One of the two plates that hold the rollers of an 80 mm mecanum wheel. Datum: the wheel's middle plane and axle. This plate lies on +z, toward the car.

- Nine steel pins, 2 x 42 mm, cross z = 0 at radius 32.4, 40 degrees apart and 45 degrees to the axle. The one on +x rises toward +y. Their rollers are 15.2 mm thick and 36 long.
- The other plate meets this one at z = 0. It has a 46.45 mm register, 1.7 deep, and three 5 mm bosses at radius 17, the first on +x, bored for 2.2 mm tapping screws.
- The hub: hexagon, 9 mm across flats, z = 4 to 11.7, with a 12 mm flange below.
- The drive's housing reaches in to z = 16 within radius 18, and its boss and hump, within radius 10, to 12.4.

Stay inside radius 39.7 and z = 21. Load: 2 N at the rim and 49 N mm. Assembly is by hand, so loose rollers must stand alone. 40,000 a year.

Slanted pin holes would need nine side cores. I give the plate notches that open toward the other plate instead, so an ABS moulding draws straight.

The notches are 1.96 mm wide and pinch the 2 mm pins, with a funnel at each mouth. All nine rollers then stand while the other plate is put on. Nine faceted lobes, with a 2.2 mm wall over the rollers, carry the notches and stay within radius 39.4 and z = 18.7.

On the car's side a recess goes down to z = 11.7, 0.7 mm clear of the drive's boss, and is at least 22.3 mm in radius. Its floor is 1.8 mm thick. A hexagonal socket, 9.14 across flats, takes the torque from the hub.

A spigot of 46.2 mm centres the other plate. Three collars reach 4 mm past the middle plane over its bosses, so they set its angle as the pins enter. The screw heads sit at the bottom of wells in the same collars.

CAD program (CadQuery, mm):

```python
"""Inner plate A."""

import math
import cadquery as cq

DRAFT = 0.6
SLOPE = math.tan(math.radians(DRAFT))
WHEEL_HALF = 18.7
ROLLERS, ROLLER_CIRCLE, ROLLER_ANGLE = 9, 32.4, 45
LOBE = 360 / ROLLERS
CORE_HALF = 18
ROLLER_PIN_D = 2
ROLLER_PIN_L = 42
TAB_AT = CORE_HALF + 0.2
PIN_SEAT = ROLLER_PIN_D - 0.04
PIN_FUNNEL = 0.6
PLATE_RIM = [(4, 35.4, 35.1), (10, 35.2, 34.7), (14, 35.9, 34.8), (17, 38, 35.3), (20, 39.1, 36.2), (24, 39.2, 37), (27.5, 38.6, 36.2), (30.5, 36.6, 34.5), (34, 33.6, 32.4),
             (38.5, 33.8, 33.2)]  # angle, radius at the tab's full height, radius at the face
TAB_FULL_Z = 13
FLAT_FROM, FLAT_TO, VALLEY_AT = 4, 22.5, 33.5
VALLEY_ROWS = [(23.3, 0.3), (42, 13.5)]  # radius, depth
LINING_ROWS = [(20, 16.8), (38, 12.4)]  # radius, where the wall beside a roller would meet the axial line through its middle
PLATE_WALL = 2.2
DRUM_R = 24.3
DRUM_BORE_R = 22
RECESS_R = 24.2
INNER_FLOOR, OUTER_FLOOR, FLOOR = 11.7, 8.4, 1.8
SPIGOT_R, SPIGOT_H = 23.1, 1.5
WHEEL_SCREWS = 3
WHEEL_SCREW_R = 17
WHEEL_SCREW_D = 2.2
WELL_D = 5
WELL_FLOOR = 2
VENT_D, VENT_R = 3, 11
PILOT_H, PILOT_PLAY = 4, 0.2  # collars round the outer plate's screw bosses
HUB_AF = 9
HUB_L = 7.7
HUB_FLANGE_D = 12
HUB_PLAY = 0.14
CAP_R = 22.3
Z = cq.Vector(0, 0, 1)


def polar(radius, angle):
    return radius * math.cos(math.radians(angle)), radius * math.sin(math.radians(angle))


def turned(points):
    """A solid of revolution: (radius, z) about Z."""
    return cq.Workplane("XZ").polyline(points).close().revolve(360, (0, 0, 0), (0, 1, 0))


def peg(diameter, start, end):
    """A round boss or hole from z = start, narrowing by the draft toward z = end."""
    return turned([(0, start), (diameter / 2, start), (diameter / 2 - SLOPE * abs(end - start), end), (0, end)])


def around(shape, count, radius=0):
    """Copies of a shape, turned about Z."""
    return cq.Workplane("XY").polarArray(radius, 0, 360, count).eachpoint(lambda loc: shape.moved(loc))


def roller_plane():
    """The plane across the first roller; its z is the roller's axis."""
    tilt = math.radians(ROLLER_ANGLE)
    return cq.Plane(origin=(ROLLER_CIRCLE, 0, 0), xDir=(1, 0, 0), normal=(0, math.sin(tilt), math.cos(tilt)))


def roller_room(reach):
    """The room under one lobe: the tab's face, the ceiling, and the wall beside the roller."""
    ceiling, tab = WHEEL_HALF - PLATE_WALL, TAB_AT / math.sin(math.radians(ROLLER_ANGLE))
    (x0, side0), (x1, side1) = LINING_ROWS

    def section(x, side):
        points = [(-side - 1, -1), (tab + 1, -1), (tab - ceiling, ceiling), (ceiling - side, ceiling)]
        return cq.Wire.makePolygon([cq.Vector(x, y, z) for y, z in points], close=True)

    return cq.Solid.makeLoft([section(x0, side0), section(x1, side1), section(reach, side1)], True)


def lobed_plate():
    """The drum and nine faceted lobes."""
    def rim(z):
        rounding, lean = max(z - TAB_FULL_Z, 0) / (WHEEL_HALF - TAB_FULL_Z), 2 * SLOPE * (z - TAB_FULL_Z)
        lobe = [(full + (face - full) * rounding ** 2 - lean, angle) for angle, full, face in PLATE_RIM]
        lobe.append((lobe[0][0], lobe[0][1] + LOBE))
        return cq.Wire.assembleEdges([
            cq.Edge.makeSpline([cq.Vector(*polar(r, angle + LOBE * k), z) for r, angle in lobe])
            for k in range(ROLLERS)
        ])

    def valley(radius, depth):
        ends = [cq.Vector(*polar(radius, angle), WHEEL_HALF) for angle in (FLAT_TO, FLAT_FROM + LOBE)]
        foot = ends[0] + (ends[1] - ends[0]) * ((VALLEY_AT - FLAT_TO) / (FLAT_FROM + LOBE - FLAT_TO)) - Z * depth
        return cq.Wire.makePolygon([ends[0], foot, ends[1], ends[1] + Z, ends[0] + Z], close=True)

    drum = turned([(0, 0), (DRUM_R, 0), (DRUM_R + 1, WHEEL_HALF), (0, WHEEL_HALF)])
    return (
        cq.Workplane(obj=cq.Solid.makeLoft([rim(2), rim(TAB_FULL_Z)], True))
        .union(cq.Solid.makeLoft([rim(TAB_FULL_Z), rim((TAB_FULL_Z + WHEEL_HALF) / 2), rim(WHEEL_HALF)]))
        .cut(around(roller_room(48), ROLLERS))
        .union(drum)
        .cut(around(cq.Solid.makeLoft([valley(*r) for r in VALLEY_ROWS], True), ROLLERS))
    )


def pin_pockets(width):
    """The notches for the roller pins' ends, open toward the other plate, each with a funnel at its mouth."""
    end, side, bed = ROLLER_PIN_L / 2 + 0.1, width / 2, max(width, ROLLER_PIN_D) / 2
    roller = roller_plane()
    corners = [roller.toWorldCoords((0, y, z)) for y, z in ((-bed, TAB_AT - 1), (-bed, end), (bed, end))]
    notch = [*[(p.y, p.z) for p in corners], (corners[2].y + 7 * SLOPE, corners[2].z - 7)]
    cheeks = [(ROLLER_CIRCLE + way * (side + SLOPE * (TAB_FULL_Z - z)), z)
              for way, z in ((1, 0), (1, WHEEL_HALF), (-1, WHEEL_HALF), (-1, 0))]

    def mouth(z, flare):
        x, top = side + flare, bed + end - z + flare
        points = [(-x, -bed), (x, -bed), (x, top), (-x, top)]
        return cq.Wire.makePolygon([roller.toWorldCoords((px, py, z)) for px, py in points], close=True)

    pocket = (
        cq.Workplane("YZ", origin=(ROLLER_CIRCLE, 0, 0)).polyline(notch).close().extrude(width, both=True)
        .intersect(cq.Workplane("XZ").polyline(cheeks).close().extrude(WHEEL_HALF, both=True))
        .union(cq.Solid.makeLoft([mouth(TAB_AT - 0.1, PIN_FUNNEL + 0.1), mouth(TAB_AT + PIN_FUNNEL + 0.2, -0.2)], True))
    )
    return around(pocket.val(), ROLLERS)


def hexagon(across_flats, z):
    corner = across_flats / 2 / math.cos(math.radians(30))
    return cq.Workplane("XY", origin=(0, 0, z)).polyline([polar(corner, 60 * k) for k in range(6)]).close()


def make_inner_plate_a():
    """Its notches pinch the roller pins, so that they stand while the outer plate is put on; three collars guide and clock that plate."""
    pilot = (WELL_D + PILOT_PLAY) / 2 - SLOPE * (OUTER_FLOOR - FLOOR + 1)
    spigot = turned([(0, 0.1), (0, -SPIGOT_H), (SPIGOT_R - 0.3, -SPIGOT_H), (SPIGOT_R, 0.3 - SPIGOT_H), (SPIGOT_R, 0.1)])
    recess = turned([(0, INNER_FLOOR), (CAP_R, INNER_FLOOR), (RECESS_R, WHEEL_HALF), (0, WHEEL_HALF)])
    plate = (
        lobed_plate()
        .cut(pin_pockets(PIN_SEAT))
        .union(spigot)
        .cut(recess)
        .cut(peg(2 * DRUM_BORE_R, -SPIGOT_H, INNER_FLOOR - FLOOR))
        .union(peg(HUB_FLANGE_D + 1.5, INNER_FLOOR - 1, INNER_FLOOR - HUB_L))
        .cut(hexagon(HUB_AF + HUB_PLAY, INNER_FLOOR - HUB_L).extrude(HUB_L, taper=DRAFT))
    )

    boss = peg(WELL_D + 2.6, INNER_FLOOR - 1, -PILOT_H)
    collar = turned([(0, 0), (pilot, 0), (pilot + SLOPE * PILOT_H, 0.4 - PILOT_H), (pilot + 0.45, -PILOT_H), (0, -PILOT_H)])
    well = peg(WELL_D, INNER_FLOOR, WELL_FLOOR)
    screw = cq.Workplane("XY").circle(WHEEL_SCREW_D / 2 + 0.2).extrude(WELL_FLOOR, both=True)
    plate = plate.union(around(boss.val(), WHEEL_SCREWS, WHEEL_SCREW_R))
    for tool in (collar, well, screw):
        plate = plate.cut(around(tool.val(), WHEEL_SCREWS, WHEEL_SCREW_R))

    vents = cq.Workplane("XY").polarArray(VENT_R, 60, 360, WHEEL_SCREWS).circle(VENT_D / 2).extrude(WHEEL_HALF)
    return plate.cut(vents)


result = make_inner_plate_a()
```
